In a cement mixer a belt drives the pinion's shaft from the motor. This part is the pulley on that shaft. Distances run outward from the shaft's outer bearing.

- Motor: 2,750 rpm, 0.7 kW, with a pulley of 20 mm effective diameter. The shaft should turn at about 390 rpm.
- Belt: ten ribs, PJ section, centred at 16 mm. Its cords run 1.2 mm outside the effective diameter.
- Shaft: 14 mm, with a 5 × 5 × 32 mm key centred at 21.5 mm, standing 2 mm proud. A circlip at 43.2 mm holds the pulley on.
- The hub's inner end may touch only the bearing's inner ring, 21.4 mm across.
- It runs under a cover, in damp and dust.
- 3,000 a year, at low cost.

The speeds ask for about 7.1:1. Measured at the cords, (156 + 2.4) / (20 + 2.4) = 7.07, so the pulley is 156 mm across and the shaft turns at 389 rpm.

Turned from solid steel it would start as a blank of over 6 kg. At 3,000 a year a die casting in aluminium A380 makes more sense: hub, a 4 mm web and a thin rim, with 2 degrees of draft from the web's middle and six holes to save metal. The grooves, bore and end faces are then turned, and the keyway is broached.

The torque is 17 Nm. At the key that is about 2,150 N on 27 × 2 mm, or 40 MPa, which the aluminium carries.

The rim is 26 mm wide for ten ribs at 2.34 mm pitch. The hub is 43 mm long, to fill the space up to the circlip. Its inner end steps down to a 21 mm nose, which touches only the bearing's inner ring. A turned band at the outer end gives the chuck a true grip.

The part in CadQuery (millimetres):

```python
"""Large pulley."""

from math import radians, tan
import cadquery as cq

DRIVE_TRUNNION_OUT = 485
DRIVE_D = 14
NOSE = (21, 1.5)
KEYWAY = 5.05
KEYWAY_TO = 9.3
BIG_D = 156
BELT_X = 501
RIBS = 10
RIB_PITCH = 2.34
RIB_ANGLE = 40
RIB_DEPTH = 2
RIB_ROOT = 0.5
PULLEY_W, BIG_RIM, BIG_WEB, BIG_HUB, BIG_L, BIG_HOLES, BIG_HOLE_D, BIG_HOLE_R, DIE_DRAFT = 26, 6, 4, 26, 43, 6, 30, 42, 2


def turned(*outline):
    """The solid of revolution of an outline in r and z."""
    return cq.Workplane("XZ").polyline(outline).close().revolve(360, (0, 0, 0), (0, 1, 0))


def tube(outside, bore, length):
    return cq.Workplane("XY").circle(outside / 2).circle(bore / 2).extrude(length)


def rib_places(middle):
    return [middle + (k - (RIBS - 1) / 2) * RIB_PITCH for k in range(RIBS)]


def rib_grooves(radius, middle, depth=RIB_DEPTH):
    """The PJ grooves under a radius, as outlines in r and z."""
    half = lambda down: RIB_ROOT / 2 + (RIB_DEPTH - down) * tan(radians(RIB_ANGLE / 2))
    return [[(radius + 0.2, z - half(-0.2)), (radius - depth, z - half(depth)), (radius - depth, z + half(depth)), (radius + 0.2, z + half(-0.2))] for z in rib_places(middle)]


BIG_MIDDLE = BELT_X - DRIVE_TRUNNION_OUT


def big_pulley_body():
    """Hub, web and rim with their draft from the middle of the web, bored and turned to size."""
    draft, half, rim, web, hub = tan(radians(DIE_DRAFT)), PULLEY_W / 2, BIG_D / 2 - BIG_RIM, BIG_WEB / 2, BIG_HUB / 2
    outside, bore = BIG_D / 2, DRIVE_D / 2
    below, above = BIG_MIDDLE, BIG_L - BIG_MIDDLE
    return (
        turned(
            (bore, 0),
            (hub, 0),
            (hub + below * draft, BIG_MIDDLE - web),
            (rim, BIG_MIDDLE - web),
            (rim + half * draft, BIG_MIDDLE - half),
            (outside, BIG_MIDDLE - half),
            (outside, BIG_MIDDLE + half),
            (rim + half * draft, BIG_MIDDLE + half),
            (rim, BIG_MIDDLE + web),
            (hub + above * draft, BIG_MIDDLE + web),
            (hub, BIG_L),
            (bore, BIG_L),
        )
        .edges("%CIRCLE")
        .filter(lambda e: abs(abs(e.Center().z - BIG_MIDDLE) - web) < 0.01)
        .fillet(2)
    )


BIG_GRIP = (BIG_HUB - 1, 14)

holes = (
    cq.Workplane("XY", origin=(0, 0, BIG_MIDDLE - BIG_WEB / 2))
    .polarArray(BIG_HOLE_R, 0, 360, BIG_HOLES)
    .circle(BIG_HOLE_D / 2)
    .extrude(BIG_WEB, taper=-2 * DIE_DRAFT)
)
keyway = cq.Workplane("XY").box(KEYWAY_TO, KEYWAY, BIG_L, centered=(False, True, False))

pulley = (
    big_pulley_body()
    .cut(holes)
    .cut(tube(2 * BIG_HUB, *NOSE))
    .cut(tube(2 * BIG_HUB, *BIG_GRIP).translate((0, 0, BIG_L - BIG_GRIP[1])))
    .cut(keyway)
)
for groove in rib_grooves(BIG_D / 2, BIG_MIDDLE):
    pulley = pulley.cut(turned(*groove))

result = pulley
```
